A rover's sensor tower stands above a thin plastic lid that must not carry it; four of these supports take its load down to the hull's floor. From the top of that 4 mm floor, which has a 4.5 mm hole countersunk for M4 from beneath, the lid's underside lies at 102.9 mm. The lid is 2.1 mm thick, with a 9.5 mm hole. The tower's foot must stop at 106.9 mm, so that a gasket between the two is squeezed correctly; there it has a 9 mm socket, 3 mm deep, and an M5x65 screw that reaches 12 mm down from the socket's end. If the rover rolls over, each support sees 45 N sideways at its top and 230 N of pull. Eight a year, indoors-dry.

Three heights have to agree: floor, lid and tower. I turn them into one stepped post of 6061-T6, 109.9 mm long.

The body is 12 mm across and ends in a shoulder at 102.9 mm, which holds the lid up from below. An 8.9 mm tip passes through the lid and enters the tower's socket. The tip's end face meets the socket's bottom, so the screw clamps metal on metal and the gasket's squeeze is set by length alone. The fit also locates the tower sideways.

In a rollover the foot bends with 45 N × 0.1099 m = 4.9 Nm. Round the tapped hole that makes about 30 MPa.

Below is an M4 thread 9.5 mm deep. Above, an M5 thread 15 mm deep leaves 3 mm beyond the screw's end. A chamfered tip finds its socket when the tower is lowered blind.

CAD program (CadQuery, mm):

```python
"""Pillar. It stands on the hull's floor, whose top lies at z = 31 here."""

import math
import cadquery as cq

PITCH = {2: 0.4, 2.5: 0.45, 3: 0.5, 4: 0.7, 5: 0.8, 6: 1}
LEAD_IN = 0.5
HOUSING_TOP = 27
TUB_FLOOR = 4
FLOOR = HOUSING_TOP + TUB_FLOOR
LID_T = 2.1
LID_TOP = 136
TOWER_GASKET_SET = 1.9
BASE_FOOT = LID_TOP + TOWER_GASKET_SET
PILLAR_D = 12
PILLAR_TIP = 9
PILLAR_SEAT = 3


def section(*points):
    """Half a turned section, from points (diameter, z)."""
    return cq.Workplane("XZ").polyline([(d / 2, z) for d, z in points]).close()


def tapped(d, depth):
    """A blind tapped hole down from z = 0, drilled three pitches deeper."""
    core, bottom = d - PITCH[d], depth + 3 * PITCH[d]
    tip = -bottom - core / 2 * math.tan(math.radians(20))
    return section((0, 0), (d, 0), (d, -depth), (core, -depth), (core, -bottom), (0, tip)).revolve(360, (0, 0, 0), (0, 1, 0))


PILLAR_TOP, PILLAR_TAPS = BASE_FOOT + PILLAR_SEAT, (9.5, 15)
PILLAR_SECTION = [(0, FLOOR), (PILLAR_D - 0.6, FLOOR), (PILLAR_D, FLOOR + 0.3), (PILLAR_D, LID_TOP - LID_T), (PILLAR_TIP - 0.1, LID_TOP - LID_T), (PILLAR_TIP - 0.1, PILLAR_TOP - LEAD_IN),
                  (PILLAR_TIP - 1.1, PILLAR_TOP), (0, PILLAR_TOP)]

pillar = (
    section(*PILLAR_SECTION)
    .revolve(360, (0, 0, 0), (0, 1, 0))
    .cut(tapped(4, PILLAR_TAPS[0]).rotate((0, 0, 0), (1, 0, 0), 180).translate((0, 0, FLOOR)))
    .cut(tapped(5, PILLAR_TAPS[1]).translate((0, 0, PILLAR_TOP)))
)

result = pillar
```
